On the back of a mixer whip's round hub, 36 hooked wire ends lie in open slots, flush with the surface. Something has to shut them in, so that no end can be pushed out and no batter gets in.

Take the hub's axis and its flat back face as datum. The slots open between 47 and 62 mm radius, and the face ends at 68.5 mm. A step of 46 mm radius rises from the middle. The socket and its rib stand on that step and nowhere reach beyond it; the part must come on over them. Six M4 tapped holes lie at 59 mm radius, 60 degrees apart, each between two groups of six wires.

Allow 20 N of push from each wire end. The joint is bedded in epoxy, washed by hand in hot water and brushed, and hangs over food. Quantity: 1,500 a year.

A flat ring does all of this. I cut it by laser from 3 mm 5052 aluminium sheet, which needs no die at 1,500 a year.

The hole is 92.6 mm across, 0.3 mm clear of the step all round, so the ring drops over the socket and centres itself. That leaves a land of only about 0.8 mm inside the slots, which is why the epoxy bed matters there. Outside them the land is 6 mm. The outer diameter is 136 mm, just inside the edge of the face.

Between two screws, six wires push with 120 N over a 59 mm span. Taken as a plain beam 21.7 mm wide, the ring sees 27 MPa and bows by about 0.1 mm. The six screw holes are 4.5 mm. The exposed outer edge is rounded to 1.5 mm, so that a brush and a hand run over it easily. The laser leaves that edge square, so the round is turned afterwards, with the ring held by its hole.

The model, in CadQuery:

```python
"""Cover. Shuts the hooks in their slots."""

import cadquery as cq

COVER_R, COVER_T, COVER_ROUND = 68, 3, 1.5
SCREW_R = 59
SPIGOT_R, COVER_PLAY = 46, 0.6
SCREW_CLEAR = 4.5
GROUPS = 6

cover = (
    cq.Workplane("XY")
    .circle(COVER_R)
    .extrude(COVER_T)
    .faces(">Z")
    .edges()
    .fillet(COVER_ROUND)
)

bore = cq.Workplane("XY").circle(SPIGOT_R + COVER_PLAY / 2).extrude(COVER_T)
screws = (
    cq.Workplane("XY")
    .polarArray(SCREW_R, 0, 360, GROUPS)
    .circle(SCREW_CLEAR / 2)
    .extrude(COVER_T)
)

result = cover.cut(bore).cut(screws)
```
